Four servo drives of 48 V and 30 A stand side by side in a closed warehouse vehicle without a fan, and this part carries and helps to cool them. Each drive weighs 450 g, is 40 mm wide and 93 high with its terminals, and has two M4 screws 118 mm apart; drives need at least 10 mm of air between them. The floor plate below has a 212 x 110 mm opening, and M5 threads 130 mm to either side of its centre and 58 mm ahead of and behind it; the cover's underside is 143 mm above the plate. One vehicle takes one, so 300 are made a year.

The heat has to leave without a fan, so I stand the drives on a low bridge over the floor's opening. Air then reaches the underside of the sheet that they are screwed to. Aluminium 5052 spreads heat about three times as well as steel and still bends without cracking, and 2 mm is plenty for 1.8 kg of drives.

The bridge is 236 mm over its legs and 140 long, which takes four drives at a pitch of 56 with 16 mm of air between them. It is 14 high. That leaves 12 under the sheet for air, nuts and screw ends, and the drives' terminals end at 107 of the 143 mm available.

Feet 20 mm wide take the four M5 screws. Eight M4 nuts are clinched into the top, so a drive can be changed from above. The blank is laser-cut and bent four times, without tooling.

The part in FreeCAD (millimetres):

```python
"""Drive tray."""

import FreeCAD as App
import Part
from FreeCAD import Vector

SIDES = (-1, 1)
CLEAR = {3: 3.4, 4: 4.5, 5: 5.5, 6: 6.6, 8: 9.0, 10: 11.0}
CLINCH_HOLE = {3: 4.2, 4: 5.4}
SHEET = 2
BEND_R = 2
HAT_FOOT, HAT_SCREW = 20, 12
DRIVE_Y, DRIVE_PITCH = (-84, -28, 28, 84), 118
DRIVE_HAT = (236, 140, 14, [(y, b * DRIVE_PITCH / 2) for y in DRIVE_Y for b in SIDES])


def grid(pitch, at=(0, 0)):
    return [(at[0] + a * pitch[0] / 2, at[1] + b * pitch[1] / 2) for a in SIDES for b in SIDES]


def hat_screws(hat):
    return grid((hat[0] + 2 * HAT_SCREW, hat[1] - 24))


def hat_outline(width, high, foot=HAT_FOOT):
    x = width / 2
    under = [(x + foot, 0), (x - SHEET, 0), (x - SHEET, high - SHEET)]
    over = [(x, high), (x, SHEET), (x + foot, SHEET)]
    half = under + over[::-1]
    return under + [(-x, z) for x, z in under[::-1] + over[::-1]] + half[:2:-1]


def bend_edges(shape, corners):
    """The edges along Y that pass through the given (x, z) corners, on both sides."""
    found = []
    for e in shape.Edges:
        c = e.CenterOfMass
        if abs(c.y) < 0.01 and any(abs(abs(c.x) - x) < 0.01 and abs(c.z - z) < 0.01 for x, z in corners):
            found.append(e)
    return found


hat = DRIVE_HAT

width, length, high, nuts = hat
points = [Vector(x, -length / 2, z) for x, z in hat_outline(width, high)]
p = Part.Face(Part.makePolygon(points + points[:1])).extrude(Vector(0, length, 0))

# outside and inside of the bends
outside = [(width / 2 - SHEET, 0), (width / 2, high)]
inside = [(width / 2, SHEET), (width / 2 - SHEET, high - SHEET)]
p = p.makeFillet(BEND_R + SHEET, bend_edges(p, outside))
p = p.makeFillet(BEND_R, bend_edges(p, inside))

holes = []
for d, places in ((CLEAR[5], hat_screws(hat)), (CLINCH_HOLE[4], nuts)):
    for x, y in places:
        holes.append(Part.makeCylinder(d / 2, high + 2, Vector(x, y, -1)))

result = p.cut(holes)
Part.show(result)
```
